The neck joins a robot's tilting head to its body. Zero is the floor of the body's socket, on the socket's middle. The socket is 12 mm deep and 27.5 × 18.5 mm at its floor, with two 2.6 mm screws from below at 9.2 mm to each side and 4.3 mm forward. The head's pivot, an M4 bolt, crosses at 60 mm height. A toothed sector turns between the neck's sides. Its clutch ring, 14 mm across, presses dry on the left side, 4.6 mm from the middle, with a steady 300 N, and slips at 0.7 N m. The head's bushes, with flanges 11 mm across, sit 14 mm out on both sides; the right one is backed by a 7 mm steel spacer from the sector. A plug of 8.4 × 12.3 mm must pass up the middle. The body's chest panel leaves about 0.5 mm round the legs. The head turns about the neck with a slot 28.8 mm wide, whose ends stop the tilt against the neck's front at 45 to 47 mm height and its back at 42 to 44 mm. Lifting by the head gives 2.7 N m. Yearly need: 10,000.

A steady 300 N on a dry friction face decides the material: ABS would creep and the clutch would fade, so I use nylon with 30% glass. The plug's way splits the neck into two legs, each 9.6 × 19 mm at the waist and 8.8 mm apart. Two webs, about 1.5 mm thick at their edges and 2 mm at the waist, tie them, and the plug passes between the webs. It must go through before the sector is fitted, which leaves only about 5.6 mm over the rear web.

Only the left leg is clamped. It has a flat seat for the clutch at 4.6 mm and a round one for the bush at 14 mm. The right leg has a 7.1 mm hole, so the spacer passes through without squeezing it. The legs are cored out to keep walls even. At the socket's mouth 2.7 N m gives about 4.4 MPa. The mould parts at the waist, so the legs taper both ways, and side pins form the pivot holes. The bush's round seat stands up to 0.3 mm proud of the left leg's taper and would catch in the upper half of the mould, so the left pin's slide must also form the seat and the leg's outer face below it, down to the waist.

The model, in CadQuery:

```python
"""Neck. Two hollow legs, tied by two webs, between which the harness runs up. The left leg has the clutch's two seats.
Drawn in the robot's place: the socket's floor is at z = 190 and its middle at x = 0, y = 48; -y is forward, +x left."""

import math
import cadquery as cq

SIDES = (1, -1)
DRAFT = 0.55  # degrees
STIFF_PILOT = 2.2
TOWER_TOP = 190
NECK_Y, NECK_W, NECK_D, LEG_W, LEG_R = 48, 28, 19, 9.6, 4
TILT_Z = 250
NECK_WAIST, NECK_TOP, NECK_WEB_Z, DUCT_Y, DUCT = 224, 257, 240, 4.3, (5.4, 6.2)
NECK_WEBS = [(-6.8, -5.2), (7.7, 9.2)]  # from the neck's middle; the harness's plug passes between them
LEG_X = (NECK_W - LEG_W) / 2
BOLT_D = 4
BUSH_X = 14
BUSH_D = 8
CLUTCH_X = 4.6
CLUTCH_R = (4.8, 7)
SPACER = (4.2, 7, 10)


def tan(degrees):
    return math.tan(math.radians(degrees))


def pilot(x, y, mouth, depth, d):
    """The drafted hole of a thread-forming screw, with its lead-in."""
    hole = cq.Solid.makeCone(d / 2, d / 2 - depth * tan(0.6), depth, cq.Vector(x, y, mouth))
    lead_in = cq.Solid.makeCone(d / 2 + 0.4, d / 2 - 0.1, 0.5, cq.Vector(x, y, mouth - 0.1))
    return cq.Workplane(obj=hole).union(cq.Workplane(obj=lead_in))


def oblong(width, depth, r=0):
    sketch = cq.Sketch().rect(width, depth)
    return sketch.vertices().fillet(r).reset() if r else sketch


def block(x, y, width, depth, root, tip, r=0):
    """A drafted rib or pocket with these sizes at its tip."""
    g = abs(tip - root) * tan(DRAFT)
    return (
        cq.Workplane("XY", origin=(x, y, root))
        .placeSketch(
            oblong(width + 2 * g, depth + 2 * g, r and r + g),
            oblong(width, depth, r).moved(cq.Location(cq.Vector(0, 0, tip - root))),
        )
        .loft(ruled=True)
    )


def neck_leg(x, tip):
    """One of the neck's two legs, from its waist to a tip."""
    g = abs(tip - NECK_WAIST) * tan(DRAFT)
    return block(x, NECK_Y, LEG_W - 2 * g, NECK_D - 2 * g, NECK_WAIST, tip, LEG_R - g)


NECK_SCREWS = [(s * LEG_X, NECK_Y - DUCT_Y) for s in SIDES]


def neck_duct(x, y, mouth, end):
    g = abs(mouth - end) * tan(DRAFT)
    return block(x, y, DUCT[0] - 2 * g + 0.2, DUCT[1] - 2 * g + 0.2, mouth, end, 1.6)


def along_pivot(x0, x1, d):
    return cq.Workplane("YZ", origin=(x0, NECK_Y, TILT_Z)).circle(d / 2).extrude(x1 - x0)


foot = TILT_Z - CLUTCH_R[1] - 0.5

part = cq.Workplane("XY")
for tip in (TOWER_TOP, NECK_TOP):
    for s in SIDES:
        part = part.union(neck_leg(s * LEG_X, tip))
for y0, y1 in NECK_WEBS:
    for tip in (TOWER_TOP + 14, NECK_WEB_Z):
        part = part.union(block(0, NECK_Y + (y0 + y1) / 2, 2 * (LEG_X - 1), y1 - y0, NECK_WAIST, tip))

clutch_seat = cq.Workplane("XY", origin=(CLUTCH_X, NECK_Y - 5.5, foot)).box(1, 11, NECK_TOP - foot, centered=False)
part = part.union(clutch_seat).union(along_pivot(BUSH_X - 1, BUSH_X, BUSH_D + 3))

for s in SIDES:
    for mouth in (TOWER_TOP, NECK_TOP):
        part = part.cut(neck_duct(s * LEG_X, NECK_Y + DUCT_Y, mouth, NECK_WAIST))
for x, y in NECK_SCREWS:
    part = part.cut(neck_duct(x, y, NECK_TOP, TOWER_TOP + 12))
    part = part.cut(pilot(x, y, TOWER_TOP, 13, STIFF_PILOT))
part = part.cut(along_pivot(0, 20, BOLT_D + 0.1)).cut(along_pivot(-20, 0, SPACER[1] + 0.1))

result = part
```
